Design the last piece of the round centre post in a choke core half. With the core's back as datum, its lower face sits at 15.2 mm on a 12.5 mm post, glued over a 0.18 mm film spacer, 12.2 mm across, to the piece below, which ends at 15.0 mm, and an identical half begins at 19.8 mm; the post ends of the two halves must not touch. A bobbin with a 13.0 mm bore slides on over this end. The pair should give 100 nH per turn squared, within 10%, when its four other gaps are 0.2 mm each and the rest of the path counts as 0.04 mm of air. The height of the pieces below scatters by a tenth or two of a millimetre. Peak flux is 35 µWb at 100 kHz, the pull towards the other half is 4 N, and the choke is baked at 150 °C. Yearly need: 200,000.

100 nH over a 12.5 mm post needs µ0 × 123 mm² / 100 nH = 1.54 mm of effective gap. The path supplies 0.04 mm and the four small gaps about 0.73 mm, allowing 10% for the spreading field. The remaining 0.77 mm takes a real gap of about 1.1 mm, because the field spreads more there; that factor is an estimate to be tested. Half of it, 0.55 mm, belongs to this end, so the disc finishes 4.05 mm high.

It is manganese-zinc ferrite for low loss at 100 kHz, pressed as a plain tablet, fired and ground. The lower face is ground first. The upper face keeps its stock until the disc is fixed, and the final cut to the measured inductance takes up the scatter below.

The lower rim has a 0.1 mm bevel. The upper one is 0.2 mm and leads the bobbin on. Inside it, 115 mm² carries the flux at 0.30 T.

The model, in FreeCAD:

```python
"""Top disc. Z = 0 is its lower face, 15.2 mm from the core's back; +Z points to the other half."""

import FreeCAD as App
import Part
from FreeCAD import Vector

HEIGHT = 19.8  # ETD39: 19.6 to 20.0
POST_D = 12.5  # ETD39: 12.2 to 12.8, in a bobbin bore of 13.0; mid-range for the 1% firing scatter
WINDOW_H = 14.4  # ETD39: 14.2 at least; higher so that the blends clear the bobbin as fired
STUB_H = 4.4
SEAM_CHAMFER = 0.1  # the rims on both sides of a spacer
TIP_CHAMFER = 0.2  # the post's end: leads the bobbin on and outlasts the grinding to AL
MIDDLE_DISC_H = 5
POST_RECESS = 0.55  # half of the central gap: ground last, on the glued post, from the leg ends; AL governs
SPACER_T = 0.18
GLUE_T = 0.01  # heat-cured epoxy on each face of a spacer, squeezed by a 50 N clamp
GAP = SPACER_T + 2 * GLUE_T
YOKE_H = HEIGHT - WINDOW_H
STUB_TOP = YOKE_H + STUB_H
MIDDLE_DISC_Z = STUB_TOP + GAP
MIDDLE_DISC_TOP = MIDDLE_DISC_Z + MIDDLE_DISC_H
TOP_DISC_Z = MIDDLE_DISC_TOP + GAP
TOP_DISC_H = HEIGHT - POST_RECESS - TOP_DISC_Z

disc = Part.makeCylinder(POST_D / 2, TOP_DISC_H)
bottom_rim = [e for e in disc.Edges if e.CenterOfMass.z < 0.01]
disc = disc.makeChamfer(SEAM_CHAMFER, bottom_rim)
top_rim = [e for e in disc.Edges if e.CenterOfMass.z > TOP_DISC_H - 0.01]
disc = disc.makeChamfer(TIP_CHAMFER, top_rim)

result = disc
Part.show(result)
```
